A battery block, 70 mm wide, 90 mm long, 101 mm high and 1.84 kg, stands upright in a case and needs a cradle. Its terminals are on top, from 21 mm behind its middle to the rear, and must stay free. The cradle stands on a sheet-steel tray, to which it is spot-welded, between a plastic rail on the left and the case's wall on the right, 73.9 mm apart. It must also pass 72 N from rail to wall when the case lies on its side, so that the block doesn't. The tray has an upright flange along that wall, 15 mm high, reaching 1.2 mm inward, and 2.4 mm at the bend at its foot. The block slides in from the left, and foam takes up its tolerance of 1 mm in length and height. Two 4.6 mm wires run over the top and need a tie point. Each case has two cradles, which makes 40,000 a year.

A strip wrapped round the block's front, bottom and top can hold it and prop the rail with its own edges. I make it 73.5 mm wide, 0.4 mm under the gap, from 2 mm galvanised steel DX51D. It is blanked in a die and folded on the brake. The 72 N then runs in the plane of the sheet, where it is stiff.

The block rests against a rear stop 16 mm high. In front and above there is 7 mm for foam, which absorbs the 1 mm tolerance. The top arm is 55 mm long and ends about 20 mm before the terminals.

A small bridge, 4 mm wide, is pressed up out of the arm, so that a cable tie can pass beneath it and hold both wires. At the lower right, the edge is cut back 2.4 mm to clear the tray's flange.

The part in OpenSCAD (millimetres):

```openscad
// Block bracket. It stands on z = 0 with its front at y = 0 and its rear toward -y, so the case's wall, on the right, is at -x.

$fn = 96;
eps = 0.001;

W = 196;
T = 1.2; // sheet of the case and tray
R = 1.2; // inside bend radius of the case and tray
BEND = T + R;
GAP = 0.4;
CORNER = 1;
BLOCK = [70, 90, 101];
BED = 3.7;
PACK = 7;
FACE_X = T + BED + BLOCK[2]; // the rail's left side, from the case's left face
RAIL = [60, 15, 2.5];
AISLE_X = FACE_X + RAIL[1];
BRACKET_T = 2;
BRACKET_STOP = 16;
BRACKET_TOP = 55;
BRIDGE = [24, 4, 4];
BRACKET_W = W - T - GAP - AISLE_X;
BRACKET_L = BLOCK[1] + PACK + 2 * BRACKET_T;
BRACKET_H = BLOCK[2] + PACK + 2 * BRACKET_T;

t = BRACKET_T;
long = BRIDGE[0];
wide = BRIDGE[1];
high = BRIDGE[2];

// cradle: a closed loop of sheet, open above the stop and behind the top; inside bend radius t
module cradle() {
    module core()
        translate([2 * t - BRACKET_L, 2 * t])
            square([BRACKET_L - 4 * t, BRACKET_H - 4 * t]);

    rotate([90, 0, 90])
        linear_extrude(BRACKET_W, center = true)
            difference() {
                offset(r = 2 * t) core();
                offset(r = t) core();
                translate([-BRACKET_L - eps, BRACKET_STOP])
                    square([BRACKET_L - BRACKET_TOP + eps, BRACKET_H - BRACKET_STOP + eps]);
            }
}

// clears the tray's flange
u0 = -BRACKET_W;
u1 = BEND - BRACKET_W / 2;
v0 = -t;
v1 = BRACKET_STOP + t;

module clearance()
    translate([0, eps, 0])
        rotate([90, 0, 0])
            linear_extrude(BRACKET_L + 2 * eps)
                offset(r = CORNER) offset(delta = -CORNER)
                    translate([u0, v0]) square([u1 - u0, v1 - v0]);

// What a fillet takes off a corner at the origin, with the sheet toward -x and -y.
module corner(r)
    translate([-r, -r])
        difference() {
            square(r + eps);
            circle(r);
        }

// free corners of the top and of the stop
module top_corners()
    translate([0, -BRACKET_TOP, BRACKET_H - t - eps])
        linear_extrude(t + 2 * eps)
            for (side = [0, 1])
                mirror([side, 0])
                    translate([BRACKET_W / 2, 0])
                        mirror([0, 1]) corner(2 * CORNER);

module stop_corners()
    translate([0, t - BRACKET_L + eps, BRACKET_STOP])
        rotate([90, 0, 0])
            linear_extrude(t + 2 * eps) {
                translate([u1, 0]) mirror([1, 0]) corner(2 * CORNER);
                translate([BRACKET_W / 2, 0]) corner(2 * CORNER);
            }

// A bar across the top with 45 degree flanks, standing on z; its foot reaches eps deeper.
module trapezoid(z, base, width)
    rotate([90, 0, 90])
        linear_extrude(width, center = true)
            translate([-BRACKET_TOP / 2, z])
                polygon([
                    [-base / 2 - eps, -eps],
                    [base / 2 + eps, -eps],
                    [base / 2 - high, high],
                    [high - base / 2, high]
                ]);

// bridge for a cable tie
mitre = t * tan(22.5);

difference() {
    union() {
        difference() {
            cradle();
            clearance();
            top_corners();
            stop_corners();
        }
        trapezoid(BRACKET_H, long + mitre, wide);
    }
    trapezoid(BRACKET_H - t, long - mitre, wide + 2 * eps);
}
```
